- Gives a pipe crawler its grip, in wet pipes of 300 to 600 mm bore and on flat floors.
- Sits on an aluminium hub 96 mm across and 34 mm wide. The hub's inner face lies 72.5 mm from the crawler's middle plane.
- The crawler's belly hangs 39.5 mm below the axle and must clear a flat floor by 25 mm.
- The axle turns at 50 rpm; at least 18 m/min is wanted.
- Front and rear axles are 188 mm apart.
- Load: up to 66 N square to the pipe wall, and 6 N m when the wheel jams.
- Sewage, with oil, grease and grit.
- It must not creep on the hub.
- Yearly need: 800.

Clearance asks for a radius of at least 64.5 mm. A diameter of 135 mm gives 28 mm under the belly and 21 m/min on a floor, or 18.7 in the smallest pipe, where the tyre rolls on its shoulder.

In a 300 mm pipe the tyre touches about 29 mm from its inner face, and in a 600 mm pipe at about 18 mm. A shoulder of 29 mm radius covers both places, and the first 10 mm stay nearly flat for floors.

NBR stands oil and grease. It is cured on the hub, and the bond stops creep.

The mould parts at the inner face, so the section only gets smaller outward; even the flat part falls by 0.3 mm. Twenty grooves, 8 mm wide and 4 mm deep, run straight across and draw the same way. They leave bars about 13 mm wide.

The weak spot is the outer edge, where only 1 mm of rubber lies under the grooves.

The model, in CadQuery:

```python
"""Tyre. Origin on the axle, at the hub's inner face; Z points outward from the crawler."""

import cadquery as cq

WHEEL_D = 135
TYRE_W = 34
TREAD_BARS, TREAD_GAP, TREAD_DEEP = 20, 8, 4
RIM_D = 96


def tyre_section(sunk):
    """Square on the inner side, with a rounded shoulder outside that bears on the pipe's wall."""
    r, rim = WHEEL_D / 2 - sunk, RIM_D / 2
    return (
        cq.Workplane("XZ")
        .moveTo(rim + 5 - sunk, TYRE_W)
        .lineTo(rim, TYRE_W)
        .lineTo(rim, 0)
        .lineTo(r, 0)
        .lineTo(r - 0.3, 10)
        .radiusArc((rim + 5 - sunk, TYRE_W), -29)
        .close()
    )


gaps = (
    cq.Workplane("XY")
    .polarArray(RIM_D / 2 - 2, 180 / TREAD_BARS, 360, TREAD_BARS)
    .box(WHEEL_D / 4, TREAD_GAP, TYRE_W, centered=(False, True, False))
)

tyre = (
    tyre_section(0)
    .revolve(360, (0, 0), (0, 1))
    .cut(gaps)
    .union(tyre_section(TREAD_DEEP).revolve(360, (0, 0), (0, 1)))
)

result = tyre
```
